The wheels of our site heater need a solid tyre that rolls quietly over concrete, grit and door thresholds. The axle is 90 mm above the floor.

The plastic hub is fixed. From the wheel's mid-plane, positive outward, its seat tapers from 156.6 mm diameter at z = -14.4 to 155.4 at z = 15, where the rim ends. The rim's bore there is 150 mm. At the inner end stands a step of 81 mm radius, from z = -16 to -14.4, with free space behind it. A trim's flange, 77 mm in radius, lies at z = 18.

The cart's frame is 37.5 mm inward of the mid-plane. Load is 120 N a wheel, doubled over thresholds. The tyre must go on by hand tools without glue and stay on when the heater is dragged sideways. 40,000 a year.

Sideways drag is what pulls off an unglued tyre, so this one is to be held in both directions. On the outside a lip covers the end of the rim, down to 75 mm radius. On the inside the tyre bears on the hub's step, and six short lips hook 0.8 mm behind it. Each spans only 20 degrees, so they can be pushed over one at a time.

The bore is 1 mm smaller in diameter than the seat. That stretches the rubber by about 0.6%, enough to grip without glue. But it also carries the lips outward by 0.5 mm. Tips moulded at 80.2 mm radius would end at 80.7 and hook only 0.3 mm behind the 81 mm step, too little to trust in a sideways drag. So I mould them at 79.7 mm radius; on the hub they come to 80.2 and hook the full 0.8 mm.

I compression mould it in natural rubber, which stays flexible in the cold. The undercuts are small, so the tyre can be pulled off the core. It is 36 mm wide and about 12 thick over the seat, which leaves 19.5 mm to the frame. Outer corners have a 5 mm radius, and the tread has four shallow grooves 7 mm apart.

CAD program (FreeCAD, mm):

```python
"""Tyre. Stretched onto the hub; six lips snap behind the hub's ridge."""

import FreeCAD as App
import Part
from FreeCAD import Vector

WHEEL_R = 90
TYRE_W = 36
RIM_R = 78
SNAP_R = 74
STRETCH = 0.5
RIDGE_R, RIDGE_Z, RIDGE_T = RIM_R + 3, 2 - TYRE_W / 2, 1.6

ORIGIN, AXIS = Vector(0, 0, 0), Vector(0, 0, 1)


def revolved(points, angle):
    """Revolve a closed (radius, z) outline about the Z axis."""
    wire = Part.makePolygon([Vector(r, 0, z) for r, z in points + points[:1]])
    return Part.Face(wire).revolve(ORIGIN, AXIS, angle)


w, groove = TYRE_W / 2, RIDGE_R + 0.6
# The lips' tips are moulded further in by STRETCH, which carries them outward on the hub
lip = revolved(
    [(RIDGE_R + 0.2, -w), (RIDGE_R + 2, -w), (RIDGE_R + 2, RIDGE_Z), (RIDGE_R - 0.8 - STRETCH, RIDGE_Z)],
    20,
)

tread = []
for i in range(4):
    z = 7 * (i - 1.5)
    tread += [(WHEEL_R, z - 1), (WHEEL_R - 1, z), (WHEEL_R, z + 1)]

section = [
    (RIM_R + 0.3 - STRETCH, RIDGE_Z + RIDGE_T), (groove, RIDGE_Z + RIDGE_T), (groove, -w), (WHEEL_R, -w),
    *tread,
    (WHEEL_R, w), (SNAP_R + 1, w), (SNAP_R + 1, w - 3), (RIM_R - 0.3 - STRETCH, w - 3),
]
tyre = revolved(section, 360)
shoulders = [
    e for e in tyre.Edges
    if isinstance(e.Curve, Part.Circle)
    and abs(e.Curve.Radius - WHEEL_R) < 1e-6
    and abs(abs(e.Curve.Center.z) - w) < 1e-6
]
tyre = tyre.makeFillet(5, shoulders)
tyre = tyre.multiFuse([lip.rotated(ORIGIN, AXIS, 20 + 60 * i) for i in range(6)])

result = tyre.removeSplitter()
Part.show(result)
```
